Needed: 1,600 small links a year, four to a gripper. They pass the push of an air cylinder from a yoke to two jaws, in pairs.

- Each link joins two 4 mm steel pins, which stand 4.5 mm out of the sides of the yoke and the jaw's tail. With the jaws shut, the pins lie 15.5 mm apart across the gripper and 6 mm apart along it.
- Load: the cylinder pushes with 157 N. Shut, this becomes 217 N along each pair of links, or 109 N a link.
- The slot it runs in is 5.5 mm wide, between the jaw's tail and a side cheek.
- The yoke carries the neighbouring link's pin 11 mm away, and both links grow steeper as the jaws open.
- The link swings about 37 degrees with every grip. Play at the pins shows up at the jaws.

Play matters more here than strength. The centre distance is fixed at √(15.5² + 6²) = 16.6 mm, and both eyes are drilled and reamed to 4.03 mm in one jig, so that the two links of a pair share their load.

The blank is cut from S235 plate and zinc plated. At 5 mm thick it fills its slot with 0.5 mm of play, so it can't tilt on its pins. At 8 mm wide, with round ends, it leaves 3 mm to the neighbouring link at the yoke.

The stresses are small: 109 N over the 2 x 2 x 5 mm beside an eye gives about 5.5 MPa, and the same force on 4 x 4 mm of pin contact, which is what remains when the link lies against the cheek, gives about 6.8 MPa. Plain steel without bushes is therefore enough.

The model, in FreeCAD:

```python
"""Toggle."""

import math

import FreeCAD as App
import Part
from FreeCAD import Vector

JAW_TAIL = (21, 172)
YOKE_PIN = (5.5, 178)
TOGGLE_EYE = 4.03
TOGGLE_L = math.hypot(JAW_TAIL[0] - YOKE_PIN[0], JAW_TAIL[1] - YOKE_PIN[1])


def slot(length, width, z):
    """Slot between the centres of its ends."""
    r = width / 2
    a, b = Vector(0, -r, z), Vector(length, -r, z)
    c, d = Vector(length, r, z), Vector(0, r, z)
    return Part.Face(Part.Wire([
        Part.LineSegment(a, b).toShape(),
        Part.Arc(b, Vector(length + r, 0, z), c).toShape(),
        Part.LineSegment(c, d).toShape(),
        Part.Arc(d, Vector(-r, 0, z), a).toShape(),
    ]))


def link(length, width, thickness, hole):
    bar = slot(length, width, -thickness / 2).extrude(Vector(0, 0, thickness))
    for x in (0, length):
        bar = bar.cut(Part.makeCylinder(hole / 2, thickness + 2, Vector(x, 0, -thickness / 2 - 1)))
    return bar


TOGGLE_T = 5


def make_toggle():
    return link(TOGGLE_L, 8, TOGGLE_T, TOGGLE_EYE)


result = make_toggle()
Part.show(result)
```
